In the arm lock of a folding drone, a rod between two eyes pushes the joint shut. Its length sets the clamping force.
- Both eyes have right-hand threads 10 mm deep: M6 x 0.75 at the lever's end, M6 x 0.5 at the other.
- Each eye's mouth lies 26 mm from the centre of its pin.
- The distance between pins must be adjustable from 87 to 88.8 mm, with at least 7 mm of thread engaged in each eye.
- A lock nut 3 mm thick goes on the coarser end.
- The rod carries 5.5 kN of thrust.
- A fitter turns it with a spanner, in place; with the lock shut, the lever's body comes within about 6 mm of the rod's axis.
- Outdoor use. 600 rods a year.

Hexagon bar brings its own spanner flats, so I saw it to length and only turn and thread the ends. At 6.35 mm across flats it is hardly larger than the M6 threads, and its corners clear the lever by about 2 mm.

The rod is 53 mm long. That puts 9 mm in each eye at 87 mm between pins, and 8.1 mm at 88.8, once both eyes have been run out equally before pinning. The coarser thread is 13 mm long, for eye and nut; the finer one is 10 mm. Between them 27 mm of hexagon remains. One turn changes the length by 0.25 mm, the difference of the pitches.

A rod of 51 mm would be too short to be set in place at the long end. It would have 7.1 mm in each eye at 88.8 mm, and one turn shorter would draw the finer thread out by 0.5 mm and leave 6.6 mm in its eye, 0.4 too little. The 53 mm rod has room for a turn either way: at 88.8 mm at least 7.3 mm stays in each eye, and at 87 mm neither thread goes deeper than 9.75 of its eye's 10 mm.

At the coarser thread's root, 5.08 mm across, 5.5 kN gives 271 MPa. Mild steel would yield, hence 42CrMo4, with a black zinc-flake coat. Even at root diameter over the full 88.8 mm the rod would buckle only near 8.6 kN.

The model, in FreeCAD:

```python
"""Lock link. Along z from the lever's end."""

import math
import FreeCAD as App
import Part
from FreeCAD import Vector

LEVER_AT = (35, -47)
EAR_AT = (56, -48.1)
CRANK = 108
LINK = math.hypot(LEVER_AT[0] + CRANK - EAR_AT[0], LEVER_AT[1] - EAR_AT[1])
LINK_D = 6
LINK_HEXAGON = 6.35
LINK_BARREL = (8, 26)
LINK_ENGAGED = 9  # in each eye at 87 between pins; leaves room for a turn of the rod either way
LINK_THREADS = {"lever": (0.75, 13), "ear": (0.5, 10)}  # pitch, length: a turn of the rod changes the link by 0.25
LINK_RUN_OUT = 1.5
LINK_ROD = LINK - 2 * (LINK_BARREL[1] - LINK_ENGAGED)
LINK_GRIP = (LINK_THREADS["lever"][1] + LINK_RUN_OUT, LINK_ROD - LINK_THREADS["ear"][1] - LINK_RUN_OUT)  # where the hexagon stays for a spanner

rod = Part.makeCylinder(LINK_D / 2, LINK_ROD)
corner = LINK_HEXAGON / 2 / math.cos(math.pi / 6)
points = [
    Vector(corner * math.cos(i * math.pi / 3), corner * math.sin(i * math.pi / 3), LINK_GRIP[0])
    for i in range(6)
]
hexagon = Part.Face(Part.makePolygon(points + points[:1]))
rod = rod.fuse(hexagon.extrude(Vector(0, 0, LINK_GRIP[1] - LINK_GRIP[0]))).removeSplitter()

result = rod
Part.show(result)
```
